- Turns a robot's hollow tool flange. Datum: the upper face of the flange bearing's inner ring; heights run up.
- Flange: 60 mm journal through that ring, ending at 2.8 mm, with a 44 mm bore that must stay open. The inner ring's land is 65 mm across.
- This part must also clamp the inner ring against the flange's shoulder.
- Pinion: 17 teeth of module 1, each 0.04 mm thin, ratio 4:1, centre distance 42.4 mm, teeth from 4 to 16 mm. Its eccentric bush sets the mesh, to 2 minutes of play at the flange at most.
- A fixed 48 mm sleeve reaches down to 12.5 mm. A 48 × 58 × 4 lip seal runs on it and turns with this part.
- Wrist bore round it: 73 mm.
- 14 N·m steady, 22 at peak, 124 rpm, in grease.
- 300 a year.

The ratio gives 68 teeth of module 1, so 70 mm over the tips and 1.5 mm free in the bore. The axes stand 0.1 mm closer than the standard 42.5 mm, which takes up 2 × 0.1 × tan 20° = 0.073 mm of play. So these teeth are cut 0.04 mm thin, as the pinion's are, and about 0.007 mm is left. At peak the teeth carry 22/0.034 = 650 N on a 12 mm face. I use 16MnCr5, hobbed and case hardened, so the small teeth resist wear.

A lip of 60 mm bore and 65 mm outside reaches down over the journal and rests on the bearing's inner ring. The web stays 0.2 mm above the journal's end, so the screws clamp the ring and nothing else.

Eight M3 on a 52 mm circle go down through the 5.5 mm web. At about 2 kN each, the lip holds 8 × 2,000 × 0.15 × 0.031 = 74 N·m by friction on the ring. Their heads lie in a 58 mm recess, 7.5 mm deep, and the seal is pressed in above them. About 3.7 mm of steel remains between recess and tooth roots. Hardening can warp the gear by a few hundredths, and 2 minutes of play are only 0.02 mm at the teeth. So the teeth, the pilot, the lip's face and the seal's seat are ground after hardening.

CAD program (CadQuery, mm):

```python
"""Twist gear. z = 0 is the wrist's centre, 70 mm above the brief's datum; z runs up, as the brief's heights do."""

import math
import cadquery as cq

LEAD_IN, EDGE = 0.5, 0.3  # chamfers
NIP = 0.2  # left open under a cap, so that its screws clamp the bearing
CLEARANCE = {3: 3.4, 4: 4.5, 5: 5.5, 6: 6.6, 8: 9, 10: 11, 12: 13.5, 16: 18}


def polar(r, angle):
    return r * math.cos(math.radians(angle)), r * math.sin(math.radians(angle))


BACKLASH = 0.04  # off each tooth, in modules
TOOL_BORE = 44
TWIST_GEARS = (1, 17, 68)
FLANGE_BEARING, FLANGE_BEARING_Z = (60, 76, 8), -78
TWIST_GEAR_Z = (-66, -54)
GEAR_FLOOR = -67
GEAR_SEAL = (48, 58, 4)
JOURNAL_TOP = GEAR_FLOOR - NIP
SCREW_SIZE, SCREW_GRIP = 3, 5.5 + NIP


def tooth_gap(module, teeth, angle=0):
    """The flanks and root between two involute teeth of 20 degrees."""
    pitch = module * teeth / 2
    base, root, tip = pitch * math.cos(math.radians(20)), pitch - 1.25 * module, pitch + 1.1 * module

    def involute(r):
        a = math.acos(min(base / r, 1))
        return math.tan(a) - a

    def half(r):
        return math.degrees((math.pi / 2 + BACKLASH) / teeth - involute(pitch) + involute(r))

    radii = (root, 0.6 * root + 0.4 * tip, tip)
    down, up = ([polar(r, angle + side * half(r)) for r in radii] for side in (-1, 1))
    return down[::-1], up


def hob(module, teeth, lo, hi):
    """Cuts the teeth of a spur gear, with a gap on +x."""
    tool = cq.Workplane("XY", origin=(0, 0, lo)).circle(module * (teeth / 2 + 3))
    for k in range(teeth):
        down, up = tooth_gap(module, teeth, 360 * k / teeth)
        tool = tool.lineTo(*down[0]) if k else tool.moveTo(*down[0])
        tool = tool.threePointArc(down[1], down[2]).lineTo(*up[0]).threePointArc(up[1], up[2])
    return tool.close().extrude(hi - lo)


def tip_radius(module, teeth):
    return module * (teeth + 2) / 2


def twist_gear_profile():
    r, (foot, top), pilot, clamp = tip_radius(*TWIST_GEARS[::2]), TWIST_GEAR_Z, FLANGE_BEARING[0] / 2, FLANGE_BEARING_Z + FLANGE_BEARING[2]
    floor, seal = JOURNAL_TOP + SCREW_GRIP, GEAR_SEAL[1] / 2
    return [
        (TOOL_BORE / 2, GEAR_FLOOR),
        (pilot, GEAR_FLOOR),
        (pilot, clamp + EDGE),
        (pilot + EDGE, clamp),
        (pilot + 2.5, clamp),
        (pilot + 2.5, foot),
        (r - EDGE, foot),
        (r, foot + EDGE),
        (r, top - EDGE),
        (r - EDGE, top),
        (seal + LEAD_IN, top),
        (seal, top - LEAD_IN),
        (seal, floor),
        (TOOL_BORE / 2, floor),
    ]


gear = cq.Workplane("XZ").polyline(twist_gear_profile()).close().revolve(360, (0, 0, 0), (0, 1, 0))
gear = gear.cut(hob(*TWIST_GEARS[::2], *TWIST_GEAR_Z))

screw_holes = (
    cq.Workplane("XY", origin=(0, 0, JOURNAL_TOP))
    .polarArray(26, 22.5, 360, 8)
    .circle(CLEARANCE[SCREW_SIZE] / 2)
    .extrude(SCREW_GRIP)
)

result = gear.cut(screw_holes)
```
